A worm reducer turns a crank through this shaft, back and forth, at 25 N·m steady and 40 N·m peak. From the reducer's middle, outward positive, its hollow shaft runs from -39 to 39 mm with an 18 mm bore and a 6 mm keyway; the crank's hub, with the same bore and keyway, fills 42 to 87 mm and is held by an end washer and an M6 screw. A rod pulls on the crank at 76 mm, and a person stepping on the machine can make that 1.6 kN on a 90 mm arm. An angle sensor's coupler with a 6 mm bore and an M4 set screw at -58 mm starts at -54 mm and must always read the same zero. Indoors; 1,200 a year.

A step on the machine sets the strength: 144 N·m of torque, and 1,600 x 32 mm = 51 N·m of bending where the shaft's outer keyway begins, at 44 mm. With the keyway taken off, an 18 mm section sees about 270 MPa. Normalised C45 yields at roughly 300, so I turn the shaft from C45 bar.

It measures 17.98 mm for a sliding fit. A 24 mm collar fills the 3 mm between reducer and hub and locates both. A clip groove starts 0.3 mm beyond the hollow shaft's far end, outside the torque path.

Two keyways, 40 mm long and 3.5 mm deep, are milled in line. The outer end stops 0.5 mm inside the hub, so the washer clamps the hub and not the shaft; it is tapped M6, 18 mm deep.

The inner end steps down to a 6 mm stub. A 12 mm long flat on the keyways' side takes the set screw and fixes the sensor's zero. The finish is blackened.

The model, in CadQuery:

```python
"""Output shaft."""

import cadquery as cq

EDGE = 0.5
HOLLOW_HALF = 39
SHAFT_D = 18
SHAFT_FIT = 0.02
KEY = 6
KEY_SUNK = 3.5
KEYS, KEY_L = (0, 64), 40  # their middles along the shaft, and their length
COLLAR_D = 24
COLLAR_L = 3
HUB_END = 87
CLIP_GROOVE, STUB_D, STUB_ROOT, STUB_END, END_SCREW, END_THREAD = (12, 1.35), 6, -45, -64, 6, 18  # DIN 6799 groove
CLIP_ROOM = 0.3  # between the reducer's hollow shaft and the clip's groove
FLAT, FLAT_L = 0.5, 12  # depth and length of the flat on the stub, for the coupler's set screw

END_VIEW = "YZ"
HUB_START, GROOVE_START = HOLLOW_HALF + COLLAR_L, -HOLLOW_HALF - CLIP_ROOM
SHAFT_END = HUB_END - 0.5


def make_output_shaft():
    r, stub, groove = (SHAFT_D - SHAFT_FIT) / 2, (STUB_D - SHAFT_FIT) / 2, CLIP_GROOVE[0] / 2
    clip = GROOVE_START - CLIP_GROOVE[1]
    shaft = (
        cq.Workplane("XZ")
        .polyline([
            (0, STUB_END), (stub - EDGE, STUB_END), (stub, STUB_END + EDGE), (stub, STUB_ROOT), (r - EDGE, STUB_ROOT), (r, STUB_ROOT + EDGE),
            (r, clip), (groove, clip), (groove, GROOVE_START), (r, GROOVE_START), (r, HOLLOW_HALF), (COLLAR_D / 2, HOLLOW_HALF),
            (COLLAR_D / 2, HUB_START), (r, HUB_START), (r, SHAFT_END - EDGE), (r - EDGE, SHAFT_END), (0, SHAFT_END),
        ])
        .close()
        .revolve(360, (0, 0, 0), (0, 1, 0))
    )
    keyways = (
        cq.Workplane(END_VIEW)
        .workplane(offset=SHAFT_D / 2 - KEY_SUNK)
        .pushPoints([(0, middle) for middle in KEYS])
        .slot2D(KEY_L, KEY, 90)
        .extrude(KEY)
    )
    flat = (
        cq.Workplane("XY", origin=(STUB_D / 2 - FLAT, 0, STUB_END))
        .box(STUB_D / 2 + FLAT, 2 * STUB_D, FLAT_L, centered=(False, True, False))
    )
    return (
        shaft.cut(keyways)
        .cut(flat)
        .faces(">Z").workplane(origin=(0, 0, SHAFT_END))
        .hole(END_SCREW, END_THREAD)
        .faces(">Z").workplane(origin=(0, 0, SHAFT_END))
        .hole(END_SCREW - 1, END_THREAD + 4)
    )


result = make_output_shaft()
```
